Between a hotplate's tray and the plastic deck under it, a screen is needed against radiant heat, also where fingers could reach in from the side. It rests on 7 mm posts round M4 studs at (±52, ±52) and (0, 52) from the plate's middle; from that resting plane the tray is 7 mm up, the plate's 160 mm square skirt ends 8 mm up, the deck is 16.5 mm down, and a drip rim 144 mm square has its top 13 mm down. Through it pass a rotor sweeping 62 mm, whose 71 mm collar ends 4.5 mm below and must stay dry inside (a 4 mm gate post, just as high, stands against the collar's front at (0, -35.2)), sensor plugs needing 8.5 mm at (44, 0) and (42, 15), and a 20 x 11 mm ceramic neck at (-58, 0), long along y. 20,000 a year.

A bright surface takes up and gives off little radiation, so I use bright 304 strip, 0.6 mm thick, pierced, blanked, coined round along its outer edges and bent.

The flat is 148 mm square. On each side a flap 118 mm wide and 8 mm long bends down by 50°. The flaps stiffen the thin sheet and narrow the opening above the deck's rim from 13 to 6.5 mm. At the four corners there is no flap and it stays 13 mm, so a finger can still get in under the sheet; there the flat alone screens it from the tray. The flaps' lower edges lie about 80 mm from the middle, so water drips outside the rim. A hand can touch these edges, so they are rounded to 0.25 mm.

Sixteen 12 mm vents let air rise through the sheet and cool both it and the studs. The centre hole is 72 mm across, wider than the rotor's collar, so drips from its edge land outside the collar. At the front the gate post reaches 37.2 mm from the middle, 1.2 mm past the edge of a plain round hole, and a drip on its top could run into the collar. So the hole has a 12 mm round notch there, centred at (0, -36), which moves its edge out to 42 mm; drips from the notch fall about 4 mm or more from the post. The studs pass 5.2 mm holes, the sensors 8.5 mm ones, and the ceramic neck has 0.5 mm of play all round.

The part in build123d (millimetres):

```python
"""Heat shield."""

from build123d import *

POST = 52
POSTS = [(sx * POST, sy * POST) for sx in (-1, 1) for sy in (-1, 1)]
EARTH = (0, POST)
SENSORS = [(44, 0), (42, 15)]
TERMINAL = (-58, 0)
STUDS = [*POSTS, EARTH]
STUD_HOLE = 5.2
SHEET_T = 0.6
SHIELD_W, SHIELD_R, FLAP_W, FLAP_L, FLAP_R, FLAP_ANGLE, BEND_R = 148, 14, 118, 8, 7, 50, 1
SHIELD_EDGE_R = 0.25  # a hand can reach this edge
SHIELD_VENT_D, SHIELD_VENT_OFF, SHIELD_VENT_ROWS = 12, 28, (44, 60)  # air rises through them, and cools the shield and the studs
SHIELD_VENTS = [p for s in (-1, 1) for t in (-1, 1) for row in SHIELD_VENT_ROWS for p in ((s * SHIELD_VENT_OFF, t * row), (t * row, s * SHIELD_VENT_OFF))]
BUSH_NECK = (20, 11)
SENSOR_HOLE = 8.5
WELL_D = 66
GATE_NOTCH, GATE_NOTCH_D = (0, -WELL_D / 2 - 3), 12  # in the centre hole's front edge, it keeps drips off the gate post


def hole(at, length, width=None, turn=90):
    return at, length, width or length, turn


STACK_HOLES = [*[hole(p, STUD_HOLE) for p in STUDS], *[hole(p, SENSOR_HOLE) for p in SENSORS], hole(TERMINAL, *[v + 1 for v in BUSH_NECK])]
SHIELD_HOLES = [*STACK_HOLES, *[hole(p, SHIELD_VENT_D) for p in SHIELD_VENTS], hole((0, 0), WELL_D + 6), hole(GATE_NOTCH, GATE_NOTCH_D)]  # drips fall outside the rotor's collar and its gate post


def openings(holes, grow=0):
    """Round and oblong holes as one sketch."""
    with BuildSketch() as sketch:
        for at, length, width, turn in holes:
            with Locations(at):
                if length > width:
                    SlotOverall(length + 2 * grow, width + 2 * grow, rotation=turn)
                else:
                    Circle(width / 2 + grow)
    return sketch.sketch


with BuildPart() as flap:  # about the axis of its bend
    with BuildSketch(Plane.XY.offset(BEND_R)) as leaf:
        Rectangle(FLAP_L, FLAP_W, align=(Align.MIN, Align.CENTER))
        fillet(leaf.vertices().group_by(Axis.X)[-1], FLAP_R)
    extrude(amount=SHEET_T)
    fillet(flap.edges().filter_by(Plane.XY).filter_by_position(Axis.X, 0.1, FLAP_L + 1), SHIELD_EDGE_R)
    revolve(flap.faces().sort_by(Axis.X)[0], -Axis.Y, FLAP_ANGLE)
    extrude(flap.faces().filter_by(GeomType.PLANE).sort_by(Axis.X)[0], SHEET_T)
with BuildPart() as shield:
    with BuildSketch():
        RectangleRounded(SHIELD_W, SHIELD_W, SHIELD_R)
    extrude(amount=SHEET_T)
    fillet(shield.edges().filter_by(Plane.XY), SHIELD_EDGE_R)
    extrude(openings(SHIELD_HOLES), SHEET_T, mode=Mode.SUBTRACT)
    with PolarLocations(SHIELD_W / 2, 4):
        add(Pos(0, 0, -BEND_R) * Rot(0, FLAP_ANGLE, 0) * flap.part)

result = shield.part
```
